On top of a small rover, a computer case needs a lid that also serves as the shelf for 2 kg of sensors. The case is 332 mm wide, and the lid has 222 mm from the rear edge to the lip of the front plate. That lip stands 3 mm above the rim in the middle and 9 mm beyond 117 mm to each side, with 45° slopes that are rounded to a 7 mm radius at the foot, and the lid should end flush with it. M3 threads lie 9.5 mm from the rear edge and 5 mm from the lip, each row at 50 and 145 mm to both sides, and one more lies 9.5 mm inside each end, 112 mm from the rear edge. The sensors hold on by two hook-and-loop strips, 26 x 104 mm, 81 mm to each side. Leads run 8 mm under the lid. Five a year.

The flush profile asks for 3 mm in the middle and 9 mm at both ends. The foot of each slope has the lip's 7 mm radius; with a sharp foot, the lip would stand up to 0.6 mm above the lid there. I rout it from one ABS plate, which needs no mould. ABS can't short the boards below, and the lid weighs about 0.4 kg, against nearly 1 kg in aluminium.

The low field takes both strips on a flat surface, and the raised bands stiffen its ends. For the field alone, as a beam 222 mm long and wide, 20 N in the middle gives 1,110 / 333 mm³ = 3.3 MPa and a sag of about 4 mm. That stays clear of the leads, and the bands reduce it.

Ten countersunk M3 holes follow the threads. In the field the countersinks are 1.7 mm deep and leave 1.3 mm under the heads, so these screws must be tightened gently.

Each band has four round recesses, 24 mm wide and 4 deep, and a ring 1 mm high stands in the middle of the field.

The model, in build123d:

```python
"""Lid. The origin lies on the case's rim, midway across and 112 mm ahead of the rear edge; x points to the front plate and z up."""

from build123d import *

SIDES = (1, -1)  # left, right
CLEAR = {2: 2.4, 3: 3.4, 4: 4.5, 5: 5.5}  # clearance holes, ISO 273 medium
CASE_L = 224
CASE_W = 332
FRONT_LIP, FRONT_CORNER = 2, 7  # the front plate's lip: its thickness, and the radius at the foot of its slopes
FRONT_SCREW_X = CASE_L / 2 - 7
TAB_NUT = 9.5
LID_T, BAND_H, BAND_Y = 3, 6, 117
LID_SCREW_Y = (-145, -50, 50, 145)
DIMPLE_D, DIMPLE_DEPTH, DIMPLE_Y, DIMPLE_STEP, DIMPLES = 24, 4, 146, 50, 4
RELIEF_D, RELIEF_BORE, RELIEF_H = 112, 74, 1
SINK_D = 6.8  # ISO 10642 M3
REAR_TABS = [(TAB_NUT - CASE_L / 2, y) for y in LID_SCREW_Y]
END_TABS = [(0, s * (CASE_W / 2 - TAB_NUT)) for s in SIDES]
LID_SCREWS = REAR_TABS + END_TABS + [(FRONT_SCREW_X, y) for y in LID_SCREW_Y]


def lid_section(bottom):
    """Across the case: a low field between two raised bands."""
    low, high, side = LID_T, LID_T + BAND_H, CASE_W / 2
    half = [(side, bottom), (side, high), (BAND_Y, high), (BAND_Y - BAND_H, low)]
    return half + [(-y, z) for y, z in reversed(half)]


def lid_top(y):
    return LID_T + BAND_H * (abs(y) > BAND_Y)


with BuildPart() as lid:
    with BuildSketch(Plane.YZ.offset(-CASE_L / 2)) as section:
        Polygon(*lid_section(0), align=None)
        fillet([v for v in section.vertices() if abs(v.X) < BAND_Y - BAND_H / 2], FRONT_CORNER)  # flush with the lip
    extrude(amount=CASE_L - FRONT_LIP)
    with BuildSketch(Plane.XY.offset(LID_T)):
        Circle(RELIEF_D / 2)
        Circle(RELIEF_BORE / 2, mode=Mode.SUBTRACT)
    extrude(amount=RELIEF_H)
    with Locations((0, 0, LID_T + BAND_H)), GridLocations(DIMPLE_STEP, 2 * DIMPLE_Y, DIMPLES, 2):
        Hole(DIMPLE_D / 2, DIMPLE_DEPTH)
    with Locations(*[(x, y, lid_top(y)) for x, y in LID_SCREWS]):
        CounterSinkHole(CLEAR[3] / 2, SINK_D / 2, LID_T + BAND_H, 90)

result = lid.part
```
